Design the tilting case for a drone's nose camera. Dimensions are from the tilt axis at mid-width.

- Camera module: 8 x 8 x 5 mm, with a lens 5 across standing 0.8 ahead of it and a ribbon at the rear.
- Bearings: two cheeks with inner faces at ±10.3, each 1.2 thick, with slots 3.2 wide and open at the top.
- Friction comes from two O-rings, 3 bore by 1 cord, between case and cheeks. A finger sets the angle.
- Range: level to 90° down. The nose opening, 20.2 wide, has its upper edge 5.45 above the axis and about 5 to 7 ahead; this is the level stop. The belly's edge, 5.5 behind the axis and 6.5 to 7.2 below it, is the lower stop.
- The ground is 10.2 below the axis and must never be touched.
- A separate lid, made to suit, will close the rear.
- Quantity: 100,000 a year.

The cheeks and rings set the width. At 19 mm, each side leaves 0.8 mm for a 1 mm cord, a squeeze of a fifth. The height of 11 mm brings the top against the nose opening when level, and the underside against the belly's edge when looking down.

The trunnions are 3 mm thick to suit the rings, and reach 0.5 mm past the cheeks. The front is 8 mm ahead of the axis with its edges bevelled. Its farthest point then swings at 9.3 mm and clears the ground by 0.9 mm.

A collar round the lens stands 0.6 mm ahead of it, so a flat surface meets the collar first. Two bosses beside the module take the lid's 1.4 mm screws.

I mould it in ABS with 1.05 mm walls, since the module is glued in. The tool parts through the trunnions, which avoids slides.

The part in build123d (millimetres):

```python
"""Camera housing."""

import math
from functools import cache
from build123d import *

SMALL_WALL = 1.05
DRAFT = math.tan(math.radians(0.6))
SMALL_SCREW = 1.4
PILOT = 0.8  # of the screw's diameter
SMALL_BOSS = 3
LEAD_IN = 0.35
SQUEEZE = 0.8
CAMERA_W, CAMERA_H, CAMERA_FRONT, CAMERA_BACK = 19, 11, 8, -2
CAMERA_PLAN = [(x * CAMERA_W / 2, y * CAMERA_H / 2, 2.2) for x, y in ((-1, -1), (1, -1), (1, 1), (-1, 1))]
CAMERA_SCREW_X, TRUNNION_D, TILT_RING = 6.2, 3, (3, 1)
CHEEK_X, CHEEK_T = CAMERA_W / 2 + SQUEEZE * TILT_RING[1], 1.2
LENS_D = 5


def outline(corners, z, inset=0.0):
    """A closed wire at height z round corners (x, y) or (x, y, radius), drawn in by inset."""
    points = [Vector(c[0], c[1]) for c in corners]
    ring = list(zip(points[-1:] + points[:-1], points, points[1:] + points[:1]))
    hand = math.copysign(1, sum(b.cross(c).Z for _, b, c in ring))
    bends, edges = [], []
    for (a, b, c), corner in zip(ring, corners):
        come, go = (b - a).normalized(), (c - b).normalized()
        turn = math.atan2(come.cross(go).Z, come.dot(go))
        left = Vector(-come.Y - go.Y, come.X + go.X).normalized()
        tip = b + left * (hand * inset / math.cos(turn / 2)) + Vector(0, 0, z)
        radius = max(corner[2] - inset * hand * math.copysign(1, turn), 0.2) if len(corner) > 2 else 0
        run = radius * math.tan(abs(turn) / 2)
        bends.append((tip - come * run, tip + left * math.copysign(radius / math.cos(turn / 2) - radius, turn), tip + go * run))
    for (start, middle, end), following in zip(bends, bends[1:] + bends[:1]):
        if (start - end).length > 1e-6:
            edges.append(Edge.make_three_point_arc(start, middle, end))
        if (end - following[0]).length > 1e-6:
            edges.append(Edge.make_line(end, following[0]))
    return Wire(edges)


def stack(corners, *levels):
    """A solid through an outline at levels (z, inset): drafted walls and bevels."""
    return Solid.make_loft([outline(corners, z, inset) for z, inset in levels], ruled=True)


def both(half):
    return [*half, *((-c[0], *c[1:]) for c in reversed(half))]


def rib(x0, x1, y0, y1, root, tip, draft=DRAFT):
    """A drafted block along z; the sizes hold at its tip."""
    return stack([(x0, y0), (x1, y0), (x1, y1), (x0, y1)], (root, -draft * abs(tip - root)), (tip, 0))


def peg(at, root, tip, d, draft=DRAFT):
    """A drafted boss or core pin along z; d holds at its tip."""
    return Solid.make_cone(d / 2 + draft * abs(tip - root), d / 2, abs(tip - root), Plane((*at, root), z_dir=(0, 0, tip - root)))


def pin(at, z0, z1, d):
    return Solid.make_cylinder(d / 2, abs(z1 - z0), Plane((*at, min(z0, z1))))


def bore(at, mouth, floor, d, lead=LEAD_IN):
    """A hole with its lead-in."""
    return pin(at, mouth, floor, d).fuse(Solid.make_cone(d / 2 + lead, d / 2, lead, Plane((*at, mouth), z_dir=(0, 0, floor - mouth))))


def pilot(at, mouth, floor, screw):
    """A thread-forming screw's hole."""
    return bore(at, mouth, floor, PILOT * screw, 0.2)


@cache
def make_camera_housing():
    """It looks along z and tilts about x."""
    inside = CAMERA_FRONT - SMALL_WALL
    with BuildPart() as housing:
        add(stack(CAMERA_PLAN, (CAMERA_BACK, 0), (0, 0), (CAMERA_FRONT - 0.7, 0.09), (CAMERA_FRONT, 0.8)))
        with Locations(Rot(0, 90, 0)):
            Cylinder(TRUNNION_D / 2, 2 * (CHEEK_X + CHEEK_T + 0.5))
        add(pin((0, 0), inside, CAMERA_FRONT + 0.35, LENS_D + 2.3))
        add(stack(CAMERA_PLAN, (CAMERA_BACK, SMALL_WALL), (inside - 0.3, SMALL_WALL + 0.1), (inside, SMALL_WALL + 0.4)), mode=Mode.SUBTRACT)
        add(pin((0, 0), 0, 10, LENS_D + 0.2), mode=Mode.SUBTRACT)
        for at in both([(CAMERA_SCREW_X, 0)]):
            add([peg(at, inside + 0.1, CAMERA_BACK, SMALL_BOSS), rib(at[0], math.copysign(CAMERA_W / 2 - 0.6, at[0]), -0.6, 0.6, inside, CAMERA_BACK)])
            add(pilot(at, CAMERA_BACK, inside - 1, SMALL_SCREW), mode=Mode.SUBTRACT)
    return housing.part


result = make_camera_housing()
```
